We need the foremost cross member of a generator set's base. It ties the two side rails together at their free end, and a canopy's front wall may later stand on it.

Datum: the base's front end on the centreline, at floor level; x runs backward, y sideways, z up.
- Rails: upright webs with inner faces at y = ±885, from z = 0 to 305. They are flat from z = 14 to 291; above and below, they bend outward into flanges with an outside radius of 14.
- An end plate closes each rail over x = 0 to 6.
- Canopy: six M12 bolts at x = 47, y = ±90, ±450 and ±830, on a level surface at z = 305.
- The canopy wall weighs up to 200 kg; take it as 2 kN at mid span.
- Keep off the floor, which may be uneven by 10 mm. The first 500 mm behind the front end is free.

Plant room air, occasional damp. 400 a year.

The load is small, but the span is 1,770 mm and the beam must also hold two tall rails upright. That calls for depth at the joints more than for thickness.

I fold an open-bottomed channel from 5 mm S235, laser cut and bent twice, then welded between the webs. The legs' welds carry the joint. At the top sheet's ends the rails bend away and leave a groove, 3 mm wide at the bottom and 14 mm at the top, which is filled with weld. It is 266 wide, so the canopy gets a broad flat seat. The rear leg is 290 deep and gives a long weld up almost the whole web, while staying 15 mm off the floor. The front leg is 200 deep.

With 2 kN in the middle the moment is 2 × 1.77 / 4 = 0.89 kN m. The section modulus is about 134,000 mm³, so stress is about 7 MPa if both legs share the load. But the bolts stand only 38 mm behind the front face, so the front leg takes most of it. Even if that leg carried it all as a bare strip of 5 × 200, with 33,000 mm³, stress would be 27 MPa, far below the 235 MPa at which S235 yields.

The six holes are 14 mm, which leaves 2 mm of play for a canopy that arrives years later. Everything is open from below for nuts and paint.

CAD program (build123d, mm):

```python
"""Front beam. The origin is the middle of its top face, at x = 142, y = 0, z = 305 from the base's front end at floor level.

The x of -1548 in FRONT_BEAM is not used here."""

import math
from collections import namedtuple
from build123d import *

X, Y, Z = Vector(1, 0, 0), Vector(0, 1, 0), Vector(0, 0, 1)
CUT = Mode.SUBTRACT
SKID_W = 2000
RAIL_H = 305
RAIL_TOP = 115
WEB_Y = SKID_W / 2 - RAIL_TOP
Bearer = namedtuple("Bearer", "x width top depth t front_leg", defaults=[None])
FRONT_BEAM = Bearer(-1548, 266, RAIL_H, 290, 5, 200)
AXES = {"X": X, "Y": Y, "Z": Z}


def spot(axis, u, v, along):
    """A point from its place along an axis and the two other coordinates, in the order x, y, z."""
    return Vector(*{"X": (along, u, v), "Y": (u, along, v), "Z": (u, v, along)}[axis])


def bent_line(points, radii, closed=False):
    """Straights through the points, with an arc of the given radius in each corner."""
    points, corners, edges = [Vector(p) for p in points], [], []
    for k, (p, r) in enumerate(zip(points, radii)):
        if r and (closed or 0 < k < len(points) - 1):
            a, b = (points[k - 1] - p).normalized(), (points[(k + 1) % len(points)] - p).normalized()
            half = math.acos(a.dot(b)) / 2
            corners.append((p + a * (r / math.tan(half)), p + (a + b).normalized() * (r / math.sin(half) - r), p + b * (r / math.tan(half))))
        else:
            corners.append((p,))
    for corner, following in zip(corners, corners[1:] + [corners[0] if closed else None]):
        if len(corner) == 3:
            edges.append(Edge.make_three_point_arc(*corner))
        if following and (following[0] - corner[-1]).length > 1e-6:
            edges.append(Edge.make_line(corner[-1], following[0]))
    return Wire(edges)


def sketch(axis, outline, along):
    """A face square to the axis; each corner is (u, v) or (u, v, radius)."""
    return Face(bent_line([spot(axis, *c[:2], along) for c in outline], [c[2] if len(c) > 2 else 0 for c in outline], True))


def prisms(axis, outlines, start, end, mode=Mode.ADD):
    extrude([sketch(axis, o, min(start, end)) for o in outlines], abs(end - start), AXES[axis], mode=mode)


def prism(axis, outline, start, end, mode=Mode.ADD):
    prisms(axis, [outline], start, end, mode)


def rounds(axis, places, d, start, end, mode=Mode.ADD):
    """Round bosses of diameter d along an axis."""
    faces = [Face(Wire.make_circle(d / 2, Plane(spot(axis, *p, min(start, end)), z_dir=AXES[axis]))) for p in places]
    extrude(faces, abs(end - start), AXES[axis], mode=mode)


def holes(axis, places, d, start, end):
    rounds(axis, places, d, start, end, CUT)


def folded(axis, line, t, start, end, r=None):
    """Sheet bent along the axis: line runs on one face, the metal lies to its left, r is the inside radius."""
    r, points = r or t, [Vector(*p) for p in line]
    ways = [(b - a).normalized() for a, b in zip(points, points[1:])]
    face, back = [], []
    for p, a, b in zip(points, ways[:1] + ways, ways + ways[-1:]):
        turn = a.cross(b).Z
        q = p + Z.cross(a + b) * (t / (1 + a.dot(b)))
        face.append((p.X, p.Y, 0 if abs(turn) < 1e-9 else r + t * (turn > 0)))
        back.append((q.X, q.Y, 0 if abs(turn) < 1e-9 else r + t * (turn < 0)))
    prism(axis, face + back[::-1], start, end)


def beam(size):
    """A cross member, open downward, about the middle of its top face."""
    half = size.width / 2
    folded("Y", [(half, -size.depth), (half, 0), (-half, 0), (-half, -(size.front_leg or size.depth))], size.t, -WEB_Y, WEB_Y, 1.25 * size.t)


with BuildPart() as member:
    beam(FRONT_BEAM)
    holes("Z", [(-95, y) for y in (-830, -450, -90, 90, 450, 830)], 14, -FRONT_BEAM.t, 0)

result = member.part
```
